In a robot's wheel drive, this double gear passes the torque on to the last wheel and turns freely on a fixed 1.5 mm steel pin. It is driven by a 10-tooth pinion of module 0.4 and +0.2 shift, 8 mm away, and drives a 32-tooth gear of module 0.5 and −0.3 shift, 10 mm away; both have a 25° pressure angle. Measured inward from the outer thrust face, the driven gear lies from 0.1 to 3.4 mm and may shift 0.4 mm further in; the driving pinion lies from 4.15 to 6.45 mm. Another gear's collar, 2.8 mm in diameter, bounds the room at 6.2 mm. An overload clutch limits the 32-tooth gear to 0.2 N m at 150 rpm. The case is greased; 20,000 a year.

The centre distances give the teeth: 30 of module 0.4 on the large side and 8 of module 0.5 on the small one. Eight teeth need a shift of at least 0.29 to avoid undercutting, so they get 0.3.

The small teeth decide the material. At 0.2 N m they carry 27.6 N, of which 20 N acts across a tooth at its tip. On a lever of 0.92 mm and a root 0.83 mm thick and 3.15 mm wide, that is 20 × 0.92 × 6/(3.15 × 0.83²) = 51 MPa. Acetal yields near 65 MPa, so it holds, but a test must confirm it.

The large wheel is 1.8 mm wide. The small teeth continue 4.05 mm beyond it, so the driven gear can shift and still clear the wheel by 0.5 mm, less the end play. A 2.8 mm collar takes the thrust. The gate lies in a well 0.5 mm deep, so its stub cannot rub on the neighbour. The bore is 1.56 mm.

CAD program (FreeCAD, mm):

```python
"""Fourth gear.

z = 0 is the inner face of the large wheel, and z runs outward; the outer thrust face that the brief measures from lies at z = 6.1, 0.1 beyond the collar.
"""

from math import acos, cos, degrees, pi, radians, sin, tan

import FreeCAD as App
import Part
from FreeCAD import Vector

PRESSURE_ANGLE = 25
BACKLASH = 0.04
PINION_TIP = 0.9
WHEEL_TIP = 1.07
GEAR_BORE = 1.56
THRUST_R, THRUST_H = 1.4, (0.4, 0.4, 0.15, 0.15)  # gears run on their collars, which are higher where the next gear's gate passes
GATE_R = 2.4
GATE_WELL_D = 1.6
GATE_WELL = 0.5
STAGES = [(9, 20, 0.4, 0.2), (10, 30, 0.4, 0.2), (16, 24, 0.4, 0.2), (10, 30, 0.4, 0.2), (8, 32, 0.5, 0.3)]
GEARS = [(-12.2, -11.1, -9.3), (-10.75, -9.55, -7.6), (-9.2, -7.85, -5.4), (-7.5, -5.7, -1.5)]


def lead_in(d, z, way, depth):
    """The chamfer at the mouth of a bore that starts at z and runs up (way 1) or down."""
    return Part.makeCone(d / 2 + depth, d / 2 - 0.05, depth + 0.05, Vector(0, 0, z), Vector(0, 0, way))


def polar(radius, angle):
    return Vector(radius * cos(radians(angle)), radius * sin(radians(angle)), 0)


def teeth(count, module, shift):
    """Involute teeth with rounded roots, the first along +x; a pinion's tips are shortened and its wheel's lengthened."""
    pitch, pressure = module * count / 2, radians(PRESSURE_ANGLE)
    base, root, tip = pitch * cos(pressure), pitch + module * (shift - 1.3), pitch + module * (shift + (PINION_TIP if shift > 0 else WHEEL_TIP))
    involute = lambda angle: tan(angle) - angle
    half = lambda r: degrees((pi / 2 + 2 * shift * tan(pressure) - BACKLASH / module) / count + involute(pressure) - involute(acos(min(base / r, 1))))
    start = max(base, root + 0.3 * module)
    flank = [start, (start + tip) / 2, tip]
    edges = []
    for k in range(count):
        at = 360 * k / count
        edges.append(Part.Arc(*[polar(r, at - half(r)) for r in flank]).toShape())
        edges.append(Part.LineSegment(polar(tip, at - half(tip)), polar(tip, at + half(tip))).toShape())
        edges.append(Part.Arc(*[polar(r, at + half(r)) for r in reversed(flank)]).toShape())
        edges.append(Part.Arc(polar(start, at + half(start)), polar(root, at + 180 / count), polar(start, at + 360 / count - half(start))).toShape())
    return Part.Face(Part.Wire(edges))


def pinion_teeth(stage):
    count, _, module, shift = STAGES[stage]
    return teeth(count, module, shift)


def wheel_teeth(stage):
    _, count, module, shift = STAGES[stage]
    return teeth(count, module, -shift)


def gate_well(radius, z, way):
    """Sinks the gate's stub under a running face at z; it reaches up (way 1) or down."""
    r = GATE_WELL_D / 2
    return Part.makeCone(r, r - GATE_WELL * tan(radians(15)), GATE_WELL, Vector(radius, 0, z), Vector(0, 0, way))


number = 4

back, step, front = GEARS[number - 1]
wheel = wheel_teeth(number - 1).extrude(Vector(0, 0, step - back))
pinion = pinion_teeth(number).extrude(Vector(0, 0, front - back - THRUST_H[number - 1]))
collar = Part.makeCylinder(THRUST_R, front - back)
gear = wheel.fuse([pinion, collar]).removeSplitter()
gear = gear.cut(Part.makeCylinder(GEAR_BORE / 2, front - back))
gear = gear.cut(lead_in(GEAR_BORE, 0, 1, depth=0.2))
gear = gear.cut(gate_well(GATE_R, 0, 1))

result = gear.removeSplitter()
Part.show(result)
```
